The arm of a tractor track swings on a fixed 40 mm shaft. Your piece is the tube that turns on that shaft, 2,000 a year.

Take the middle of its length as datum. The arm, a 76 mm tube, is welded on there at right angles, and wraps half way round your tube. A 12 mm stop lug, also welded on at the middle, takes the underside and the back. Only the stretch from 90° to 165° from the arm, over the top, stays free. Bronze thrust washers, 70 mm outside, bear on both ends, 144 mm apart. The bearings are two needle bushes, 47 mm outside and 20 long, and each end gets a 40 × 52 × 7 grease seal. The arm brings a pull of 13.2 kN, square to the shaft, acting 199.5 mm to one side of the datum. The swing is 25° in all. The pivot works in mud and slush, and must be greased from outside.

The offset pull tries to cock the tube on its shaft, so the needle bushes go as far apart as the seals allow. Their middles are 106 mm apart, and the more loaded one carries 13.2 × (199.5 + 53) / 106 = 31 kN.

The outside is 70 mm, to match the thrust washers. That leaves 11.5 mm of wall over the needles and 9 mm at the seals, enough to weld the arm on. The steel is S355, turned from thick tube.

Welding distorts the bore, so it is finished afterwards. One straight bore runs right through, 0.04 mm under the bushes, and keeps both in line. A 52 mm pocket, 8 mm deep, at each end sinks the seal by 1 mm, so the washer does not rub on it.

An M6 hole for the grease nipple enters at the middle, and the space between the bushes holds the grease. Before the arm is welded on, the tube is turned so that this hole stands 125° from the arm, over the top, clear of both the arm and the stop lug.

CAD program (FreeCAD, mm):

```python
"""Cross tube."""

import FreeCAD as App
import Part
from FreeCAD import Vector

PRESS_FIT = 0.04
CROSS_D = 70
CROSS_L = 144
NEEDLE_D = 47
RETAINER_D = 52
RETAINER_DEPTH = 8


def turned(*profile):
    """A round piece from its half section, as (radius, z)."""
    points = [Vector(r, 0, z) for r, z in profile]
    face = Part.Face(Part.makePolygon(points + points[:1]))
    return face.revolve(Vector(0, 0, 0), Vector(0, 0, 1), 360)


NEEDLE_SEAT = (NEEDLE_D - PRESS_FIT) / 2
CROSS_BORE = [
    (RETAINER_D / 2 + 0.5, 0),
    (RETAINER_D / 2, -1),
    (RETAINER_D / 2, -RETAINER_DEPTH),
    (NEEDLE_SEAT + 0.5, -RETAINER_DEPTH),
    (NEEDLE_SEAT, -RETAINER_DEPTH - 1),
]  # from each end

half = [(r, CROSS_L / 2 + z) for r, z in ((CROSS_D / 2, -1), (CROSS_D / 2 - 1, 0), *CROSS_BORE)]
tube = turned(*half, *[(r, -z) for r, z in reversed(half)])

side = Vector(CROSS_D / 2, 0, 0)
inward = Vector(-1, 0, 0)
tube = tube.cut(Part.makeCylinder(3, 9, side, inward))  # M6
tube = tube.cut(Part.makeCylinder(2.5, CROSS_D / 2, side, inward))

result = tube
Part.show(result)
```
